At each end of its stroke, the piston of a small air cylinder meets a metal wall. A bumper on each end of the piston softens that.
1. It stops 0.4 kg at 0.5 m/s, with up to 124 N of air force behind it.
2. Its seat is a neck 7 mm across and 1.5 long, between a shoulder at least 13 mm across and a chamfered collar of 8.2 mm. It is fitted over the collar and must stay on.
3. The wall that it meets is a flat ring, 9 mm inside and at least 13 mm outside. The collar dips into the ring and has 1 mm to spare beyond the bumper's rest position.
4. The cylinder bore is 15 mm, and air enters round the bumper's rim. It must get under a seated bumper at once.
5. Grease, -10 to 70 °C.
6. 10,000 a year, the same piece for both ends.

The blow is 0.5 × 0.4 × 0.5² = 0.05 J, small enough for a plain elastic ring. It has to stretch from 6.8 to 8.2 mm over the collar, about 21%, and recover, so I mould it in TPU.

The ring is 13 mm across and 1.5 thick, which fills the neck's length. Its 6.8 mm bore stays stretched on the 7 mm neck.

A groove 1.5 mm wide and 0.4 deep crosses each face and leads air from the rim to the middle. With one on both faces, the bumper fits either way round. The two grooves lie at right angles, so 1.1 mm of material remains under each.

About 63 mm² touches the wall, and 124 N presses on it with 2 MPa. How far it squashes under the blow must be tested against the 1 mm to spare.

CAD program (build123d, mm):

```python
"""Bumper."""

from build123d import *

BUMPER_D, BUMPER_T = 13, 1.5
BUMPER_VENT_W, BUMPER_VENT_DEPTH = 1.5, 0.4  # lets air under a seated bumper
NECK_D = 7
BUMPER_BORE = NECK_D - 0.2  # it stays stretched on its neck
ON_FLOOR = (Align.CENTER, Align.CENTER, Align.MIN)

with BuildPart() as bumper:
    Cylinder(BUMPER_D / 2, BUMPER_T, align=ON_FLOOR)
    Hole(BUMPER_BORE / 2)
    with Locations((0, 0, 0), Location((0, 0, BUMPER_T), (0, 0, 90))):  # vents on both faces: it fits either way round
        Box(2 * BUMPER_D, BUMPER_VENT_W, 2 * BUMPER_VENT_DEPTH, mode=Mode.SUBTRACT)

result = bumper.part
```
